Wanted: the push cap over a pool robot's only switch, pressed with a wet thumb. 20,000 a year, in sun and pool water.

Take the cap's top as zero and measure downward in mm. The switch's steel plunger is 8 across and ends at 2.0, where its edge is chamfered by 0.7. It has a groove 7 across from 4.05 to 5.6, which is all there is to hold on to. The plunger travels 1.5 under about 4 N. The switch's body, 16 across, begins at 10.5. All this stands in a round well with its floor at 12.5. The well is 29.4 across at the floor and widens 1° a side upward; the deck around it falls forward, from about 5.5 behind the cap to about 9 in front of it. Water and grit will get into the well and must not jam the cap. It has to go on without tools and come off for cleaning.

A soft cap grips a wet thumb and can stretch over the plunger, so I choose TPE, injection moulded.

It is a cup 28 across, which leaves about 0.8 to the well all round; grit passes and does not wedge. The skirt is 8 deep. Pressed by 1.5 it ends at 9.5, still 1 above the switch's body, so the switch itself sets the stop. At rest the skirt ends about 1 above the well's front edge; a coarser grain can get in there, but the soft skirt gives way to it.

Inside, a central hub fits the 8 plunger. A bead in its bore narrows to 7.1 and snaps into the groove; the same softness lets the bead be stripped off the mould's core, without a slide. For that the core's centre pin must first lift the cap by 5, out of the steel that surrounds the hub, or the hub has no room to stretch. The plunger's end meets the underside of the 2 thick top, so the thumb's force goes straight into steel and the bead only holds the cap on.

The skirt is 1.8 thick, and the top edge is rounded by 2.5 for the thumb.

CAD program (build123d, mm):

```python
"""Button. Z = 0 is its top. A bead in its bore snaps into the groove of the switch's plunger."""

import math
from build123d import *

BUTTON_D = 28


def slope(degrees):
    return math.tan(math.radians(degrees))


def rod(start, way, length, d, draft=0):
    """A cylinder from start along way; with draft it narrows as it goes."""
    plane = Plane(Vector(*start), z_dir=way)
    if not draft:
        return Solid.make_cylinder(d / 2, length, plane)
    return Solid.make_cone(d / 2, d / 2 - length * slope(draft), length, plane)


def turned(profile):
    """A closed line of (radius, z) revolved about Z."""
    return Solid.revolve(Face(Wire.make_polygon([(r, 0, z) for r, z in profile])), 360, Axis.Z)


UP = (0, 0, 1)

r = BUTTON_D / 2
with BuildPart() as button:
    add(rod((0, 0, -8), UP, 8, BUTTON_D, 1))
    fillet(button.edges().sort_by(Axis.Z)[-1], 2.5)
    add(turned([(5.5, -8), (r - 1.8, -8), (r - 1.9, -2.8), (r - 2.7, -2), (5.6, -2)]), mode=Mode.SUBTRACT)
    add(turned([(0, -8), (6, -8), (6, -6.5), (4, -6.5), (4, -5.5), (3.55, -5), (3.55, -4.1), (4, -4.1), (4, -2.6), (3.4, -2), (0, -2)]), mode=Mode.SUBTRACT)

result = button.part
```
